A small block runs along a 16 mm guide bar under a camera carriage and passes the bar's sideways position to a crank, with forces of about 5 N and no play that the camera would show. Its flat top turns against the crank's underside, which lies 8 mm above the bar's top, on a bush held by a countersunk M4 screw from below, and a wave washer under the bush's flange presses the two together with 25 N; three M4 axles with two 9 mm bearings each hang beneath it astride the bar, and one of them sits in an eccentric nut 8 mm in diameter and 6.4 mm high. Under load the carriage sinks up to 4.2 mm toward the bar, which must not touch the block; 1,000 a year, in dusty places.

Three axles are enough to hold a line: two on one side, 24 mm apart, and one opposite, which the eccentric nut sets against the bar. I mill the block from 6061, 32 x 36 x 11.5 mm, then tumble and anodise it.

The channel over the bar decides the section. It leaves 4.5 mm above the bar, against 4.2 mm of sinking. Its lower 4 mm is 17 mm wide, because the bar's full 16 mm enters there when the carriage is down. Above that it narrows to 14 mm. At 17 mm all the way up, it would meet the nut's bore; as it is, 1.5 mm of wall remains.

The nut's bore has a 5 mm floor for the axle to pull against. The other two axles screw straight into the block. The pivot screw is sunk in the channel's 3.5 mm roof, so its head stays clear of the bar, and the broad flat top keeps the block from rocking on the crank.

The model, in FreeCAD:

```python
"""Follower. A wave washer holds its greased top flat against the crank, so that it cannot rock.

z = 0 is its underside, 3.5 mm below the bar's top while the carriage is unloaded.
"""

import FreeCAD as App
import Part
from FreeCAD import Vector

M4 = (4, 0.7)
CLEAR_4 = 4.3
BAR_D = 16
ECCENTRIC_D = 8
THROW = 0.5
ECCENTRIC_HOLE = 5.2
SMALL_BEARING = 4, 5.6, 9, 4  # 684: bore, inner ring, outside, width
CRANK_Z = 8
PIVOT_SINK = 9.2
FOLLOWER_BASE, FOLLOWER_Z = 24, -3.5
FOLLOWER_L, FOLLOWER_W, FOLLOWER_FLOOR = 32, 36, 5
FOLLOWER_CHANNEL = (17, 4), (14, 8)  # room for the bar while the loaded rails sag
GUIDE_Y = (BAR_D + SMALL_BEARING[2]) / 2
GUIDES = (-FOLLOWER_BASE / 2, -GUIDE_Y), (FOLLOWER_BASE / 2, -GUIDE_Y), (0, GUIDE_Y)
ECCENTRIC = (GUIDES[2][0] + THROW, GUIDES[2][1])
FOLLOWER_T = CRANK_Z - FOLLOWER_Z

follower = Part.makeBox(
    FOLLOWER_L, FOLLOWER_W, FOLLOWER_T, Vector(-FOLLOWER_L / 2, -FOLLOWER_W / 2, 0)
)
upright = [e for e in follower.Edges if abs(e.tangentAt(e.FirstParameter).z) > 0.99]
follower = follower.makeFillet(4, upright)

cutters = []
for width, height in FOLLOWER_CHANNEL:
    cutters.append(
        Part.makeBox(FOLLOWER_L, width, height, Vector(-FOLLOWER_L / 2, -width / 2, 0))
    )

channel_top = Vector(0, 0, FOLLOWER_CHANNEL[1][1])
cutters.append(Part.makeCylinder(CLEAR_4 / 2, FOLLOWER_T, Vector(0, 0, 0)))
cutters.append(Part.makeCone(PIVOT_SINK / 2, 0, PIVOT_SINK / 2, channel_top))

for x, y in GUIDES[:2]:
    cutters.append(Part.makeCylinder(M4[0] / 2, FOLLOWER_T, Vector(x, y, 0)))

cutters.append(Part.makeCylinder(ECCENTRIC_HOLE / 2, FOLLOWER_T, Vector(*ECCENTRIC, 0)))
cutters.append(
    Part.makeCylinder(
        ECCENTRIC_D / 2, FOLLOWER_T - FOLLOWER_FLOOR, Vector(*ECCENTRIC, FOLLOWER_FLOOR)
    )
)

for cutter in cutters:
    follower = follower.cut(cutter)

result = follower.removeSplitter()
Part.show(result)
```
